After the coils of a 600 V servo motor are wound, each of twelve stator slots must be closed toward the rotor, and the two phases that share it kept apart. Taking radii from the shaft axis, the closing piece lies on the turned-in lips of a slot liner at 37.1 mm, where the lined slot is 8.9 mm wide; the lips end 1.6 mm from the slot's middle. Wire starts 38 mm from the axis, measured along the middle of the tooth, which lies 15° from the slot's; the lined slot ends at 50.7 mm, and a lane 2.5 mm wide is free between the coils. The liner is 52 mm long, and there is room for 5 mm beyond each end. The piece is pushed in endwise, then impregnated, and runs at up to 155 °C. Yearly need: 144,000.

One T-section does both jobs: its flange closes the slot and its web parts the phases. PPS-GF40 keeps its shape at 155 °C and moulds in thin walls, and at 144,000 a year the part should need no work after the mould.

The flange is 8.2 mm wide, so it slides in the 8.9 mm slot yet overlaps each liner lip by 4.1 − 1.6 = 2.5 mm. It is 0.8 mm thick, so its upper edges stand 37.9 × cos 15° + 4.1 × sin 15° = 37.7 mm out along the tooth, which leaves 0.3 mm under the first wire.

The web is 1.4 mm thick at its root and passes down the 2.5 mm lane with room for resin on both sides. It reaches 50.3 mm radius, 0.4 mm short of the liner.

At 58 mm long the piece stands 3 mm past the liner at each end, where the coils turn. Rounded flange corners lead it in. The web tapers 0.6° a side, so it draws from a mould parted on the flange's underside.

The model, in build123d:

```python
"""Slot wedge. Its flange shuts the slot, and its web stands in the lane between the coils of two phases.

z = 0 is the flange's face on the liner's lips, 37.1 mm from the shaft axis; z runs outward, and x along the shaft.
"""

from build123d import *

SHEET, SHEETS = 0.5, 92  # the press counts sheets to height, and each stack is baked to 46 +-0.25
STACK_LEN = SHEET * SHEETS
INSULATOR_T = 3
WEDGE_T, WEDGE_W, WEDGE_WEB, WEDGE_H, WEDGE_OUT = 0.8, 8.2, 1.4, 13.2, 3
LINER_LEN = STACK_LEN + 2 * INSULATOR_T
WEDGE_LEN = LINER_LEN + 2 * WEDGE_OUT

with BuildPart() as wedge:
    with BuildSketch():
        RectangleRounded(WEDGE_LEN, WEDGE_W, 3)
    extrude(amount=WEDGE_T)
    with BuildSketch(Plane.XY.offset(WEDGE_T)):
        SlotOverall(WEDGE_LEN - 1, WEDGE_WEB)
    extrude(amount=WEDGE_H - WEDGE_T, taper=0.6)

result = wedge.part
```
